- Holds a 7 g lithium pouch cell, 27 x 15 x 9 mm, low in a toy's chest through falls of 0.8 m.
- Datum: the midpoint between two chest bosses, on their top plane.
- Bosses: 18.3 mm left and right, 6.4 mm across at the top, bored for 2 mm screws from below. Posts of the upper chest come down on the same spots; their length can follow this piece.
- Cell: centred 1 mm forward of the datum, on a 0.5 mm adhesive pad.
- Three 1 mm leads leave the cell's left end side by side, the middle one 4.5 mm behind the datum.
- Below: a circuit board 29 mm wide, 2 mm under the plane, with screw heads reaching 0.3 mm under it.
- In front: a rib 10.3 mm forward. On the right: a gearbox lug 15.7 mm out, from 3 mm above the plane. Behind: a motor's clasp, 8.6 mm back.
- Needed: 100,000 a year.

A soft pouch needs a smooth floor and edges that cannot dig into it, and it must not slide in a fall. I use a shallow ABS moulding, 30.2 x 18 mm, with a 1.2 mm floor.

A fence 3 mm high and 1.1 mm thick leaves a 28.0 x 15.8 mm space. The cell therefore has 0.5 mm free at each end and 0.4 mm at each side. A 4.2 mm gap in the fence passes the three leads, which are about 3.2 mm wide together. Square edges could dig into the pouch in a fall, so the fence's inner top edge and the gap's inner and top edges are rounded to a radius of 0.5 mm. The gap runs right up to the rear fence: 3.6 mm would do for the leads, but would leave a stub with only 0.2 mm of flat before the corner, too little for that radius.

Two ears reach out to the bosses. The chest's own screws pass through their 2.3 mm holes, and the upper posts clamp them, so the tray needs no extra screws. Small saddles under the ears fit round the bosses and locate the tray before the chest closes. They hang 1.4 mm down, which clears the board by 0.6 mm. Everything else stays above the boss plane, clear of the screw heads.

The part in CadQuery (millimetres):

```python
"""Cell tray. Its fence leaves the cell 0.4 mm or more all round, and is open where the leads leave. Saddles under its ears find the chest's bosses.

The origin is under the cell's centre, on the bosses' top plane and 1 mm forward of the brief's datum; +X is the toy's left and -Y is forward.
CHEST_SCREWS, CELL_Y and CELL_LEADS count from the toy's own origin, 18 mm behind the datum."""

import math
import cadquery as cq

THIN = 1.2
CLEAR = 2.3
WELL = 4.2
CORNER = 1.5  # of boards, tray and pad
PLAY = 0.2
CHEST_SCREWS = [(18.3, -18), (-18.3, -18)]
CELL_Y = -19
TRAY, FENCE, CELL_LEADS = (30.2, 18), (1.1, 3), -13.5  # the fence's thickness and height, and where it is open
FENCE_ROUND = 0.5  # radius of the fence's edges that the pouch can touch

x, y = CHEST_SCREWS[0][0], CHEST_SCREWS[0][1] - CELL_Y

tray = cq.Workplane("XY").rect(*TRAY).extrude(THIN + FENCE[1]).edges("|Z").fillet(CORNER)
pocket = (
    cq.Workplane("XY", origin=(0, 0, THIN))
    .rect(TRAY[0] - 2 * FENCE[0], TRAY[1] - 2 * FENCE[0])
    .extrude(FENCE[1])
    .edges("|Z")
    .fillet(CORNER - FENCE[0])
)
gap = (
    cq.Workplane("XY", origin=(TRAY[0] / 2, CELL_LEADS - CELL_Y + 0.3, THIN))
    .rect(3, 4.2)  # up to the rear fence, so that no sharp stub is left there
    .extrude(FENCE[1])
)
tray = tray.cut(pocket).cut(gap)

inner_rim = tray.edges(">Z").filter(
    lambda e: abs(e.Center().x) < TRAY[0] / 2 - 0.1 and abs(e.Center().y) < TRAY[1] / 2 - 0.9
)
gap_edge = tray.edges("|Z").edges(
    cq.selectors.NearestToPointSelector((TRAY[0] / 2 - FENCE[0], CELL_LEADS - CELL_Y - 1.8, THIN + FENCE[1] / 2))
)
tray = tray.newObject([*inner_rim.vals(), *gap_edge.vals()]).fillet(FENCE_ROUND)

ears = (
    cq.Workplane("XY", origin=(0, y, 0))
    .slot2D(2 * x + 4.8, 4.8)
    .pushPoints([(x, 0), (-x, 0)])
    .circle(CLEAR / 2)
    .extrude(THIN)
)

boss_radius = (WELL + 2.2 + PLAY) / 2
boss = cq.Solid.makeCone(boss_radius + 2 * math.tan(math.radians(5)), boss_radius, 2, pnt=cq.Vector(x, y, -2))
saddle = (
    cq.Workplane("XY")
    .box(2.6, 4.4, 1.4, centered=(False, True, False))
    .translate((x - 4.6, y, -1.4))
    .cut(cq.Workplane(obj=boss))
)

result = tray.union(ears).union(saddle).union(saddle.mirror("YZ"))
```
